- Drives a camera robot's carriage along a fixed rack, at up to 2 m/s.
- Rack: helical, module 2, 19.5° helix, right-hand (seen from the pinion, its teeth lean to the right as they rise), 6.667 mm pitch along the track, hardened and ground.
- Gearbox shaft: 32 mm, upright, with a 10 mm key and a 40 mm shoulder. The shaft ends 24 mm below that shoulder, with an M10 thread in its end.
- Measured from the shoulder, the rack's face runs from 3 mm above to 21 mm below.
- The gearbox can be placed and adjusted to suit the pinion. It allows 15 rev/s and 200 N m.
- A guard leaves a space 98 mm across round the shaft, 44 mm deep below the shoulder.
- Force at the teeth: 1.4 kN rated, 3.2 kN peak, both ways.
- Brushed grease, studio dust.
- 20 a year.

Thirty teeth on this rack give exactly 200 mm a turn, so 2 m/s is 10 rev/s. The pitch radius is 31.8 mm, and the peak torque 3.2 kN × 0.0318 m = 102 N m, half of what the gearbox allows. The keyway reaches 19.3 mm from the axis and the tooth roots lie at 29.3 mm, which leaves over 9 mm of steel at the keyway's corners. With 20 teeth the roots would be at 18.7 mm, and the keyway would cut through them.

The width is 25 mm. That covers the 21 mm of rack below the shoulder and stands 1 mm past the shaft's end, so an end washer clamps the pinion and not the shaft.

I turn the blank from 42CrMo4, broach the keyway and hob the teeth, left-hand to mesh with the right-hand rack. They are induction hardened to run against the hard rack, and the bore is ground afterwards to H7.

CAD program (build123d, mm):

```python
"""Track pinion. z = 0 is its lower face, where the end washer bears; the shaft's shoulder bears on its top, at z = 25."""

import math
from typing import NamedTuple
from build123d import *

PITCH = {3: 0.5, 4: 0.7, 5: 0.8, 6: 1, 8: 1.25, 10: 1.5, 12: 1.75, 16: 2, 20: 2.5}
DRILL_POINT = 140
LEAD_IN = 0.5
Z = Vector(0, 0, 1)


class Bore(NamedTuple):
    """A hole from its mouth along a way.

    kind: "through", "flat" (counterbore), "seat" (H7), "notch" (a 90 degree cone), "tap" (blind), "nut" (tapped through),
    or, with a fine pitch, "port" (blind) and "fine" (through).
    """
    at: Vector
    way: Vector
    d: float
    depth: float
    kind: str = "through"

    def pitch(self):
        coarse, fine = PITCH.get(self.d), 1 if self.d < 20 else 1.5
        return {"tap": coarse, "nut": coarse, "port": fine, "fine": fine}.get(self.kind)


def point(place, x=0, y=0, z=0):
    return (place * Pos(x, y, z)).position


def heading(place, way):
    return point(place, *way) - place.position


def polar(r, angle):
    return r * math.cos(math.radians(angle)), r * math.sin(math.radians(angle))


def both(v, middle=0):
    return middle - v, middle + v


SECTION = 2500
RACK_MODULE = 2
RACK_TEETH = 375
PINION_TEETH = 30
BACKLASH = 0.12
RACK_PITCH = SECTION / RACK_TEETH
HELIX = math.degrees(math.acos(math.pi * RACK_MODULE / RACK_PITCH))
GEARBOX_SHAFT = 32
GEARBOX_KEY = 10
PINION_W = 25
WORLD = Location()
CUT = Mode.SUBTRACT


def slab(xs, ys, zs, place=WORLD, mode=Mode.ADD):
    with Locations(place * Pos(*(sum(v) / 2 for v in (xs, ys, zs)))):
        Box(*(abs(v[1] - v[0]) for v in (xs, ys, zs)), mode=mode)


def outline(corners, radius=0):
    """A sketch through corners, which are rounded by one radius or by one each."""
    with BuildSketch() as sketch:
        with BuildLine():
            Polyline(*[c[:2] for c in corners], close=True)
        make_face()
        for c in corners:
            if r := c[2] if len(c) > 2 else radius:
                fillet(sketch.vertices().sort_by_distance((*c[:2], 0))[0], r)
    return sketch.sketch


def drill(bores):
    for d, depth, kind in dict.fromkeys(b[2:] for b in bores):
        r = d / 2
        profile = [(0, 0), (r, 0), (r, depth), (0, depth)]
        if kind == "notch":
            del profile[2]
        if kind in ("tap", "port"):
            pitch = Bore(Z, Z, d, depth, kind).pitch()
            core, floor = r - pitch / 2, depth + 2 * pitch
            profile[3:] = [(core, depth), (core, floor), (0, floor + core / math.tan(math.radians(DRILL_POINT / 2)))]
        if kind == "seat":
            profile[1:2] = [(r + LEAD_IN, 0), (r, LEAD_IN)]
        tool = Solid.revolve((Plane.XZ * outline(profile)).face(), 360, Axis.Z)
        with Locations(*[Plane(b.at, z_dir=b.way) for b in bores if b[2:] == (d, depth, kind)]):
            add(tool, mode=CUT)


def bore(place, d, z0, z1, kind="seat", x=0, y=0):
    """One hole along the z of a place, from z0 to z1."""
    return [Bore(point(place, x, y, z0), heading(place, Z if z1 > z0 else -Z), d, abs(z1 - z0), kind)]


def flank(module, teeth, helix=0, backlash=BACKLASH):
    """Radius and half angle, in degrees, of an involute tooth at its root, two places between and its tip."""
    slant = math.cos(math.radians(helix))
    pitch_r, pressure = module * teeth / slant / 2, math.atan(math.tan(math.radians(20)) / slant)
    base_r, root, tip = pitch_r * math.cos(pressure), pitch_r - 1.25 * module, pitch_r + module
    involute = lambda r: math.tan(a := math.acos(min(base_r / r, 1))) - a
    half = (math.pi / 2 - backlash / 2) / teeth + involute(pitch_r)
    start = max(base_r, root + 0.25 * module)
    return [(r, math.degrees(half - involute(r))) for r in (root, start, (start + tip) / 2, tip)]


def gear_outline(module, teeth, helix=0, backlash=BACKLASH):
    side = flank(module, teeth, helix, backlash)
    with BuildSketch() as sketch:
        with BuildLine():
            for k in range(teeth):
                up, down, after = ([polar(r, 360 * n / teeth + way * a) for r, a in side] for n, way in ((k, -1), (k, 1), (k + 1, -1)))
                ThreePointArc(*up[1:])
                Line(up[3], down[3])
                ThreePointArc(*down[1:])
                Polyline(down[1], down[0], *after[:2])
        make_face()
    return sketch.sketch


def keyway(shaft, key):
    """Width of a DIN 6885 keyway, and its floor from the axis."""
    return key, shaft / 2 + {2: 1, 5: 2.3, 6: 2.8}.get(key, 3.3)


def cut_keyway(shaft, key, z0, z1, way=1):
    slab((0, way * keyway(shaft, key)[1]), both(key / 2), (z0, z1), mode=CUT)


# The teeth are drawn at their thinnest; they are hobbed with half that backlash
twist = 360 * PINION_W * math.tan(math.radians(HELIX)) / (PINION_TEETH * RACK_PITCH)
with BuildPart() as part:
    add(Solid.extrude_linear_with_rotation(gear_outline(RACK_MODULE, PINION_TEETH, HELIX, 2 * BACKLASH).face(), (0, 0, 0), Z * PINION_W, -twist))
    drill(bore(WORLD, GEARBOX_SHAFT, PINION_W, 0))
    cut_keyway(GEARBOX_SHAFT, GEARBOX_KEY, 0, PINION_W)

result = part.part
```
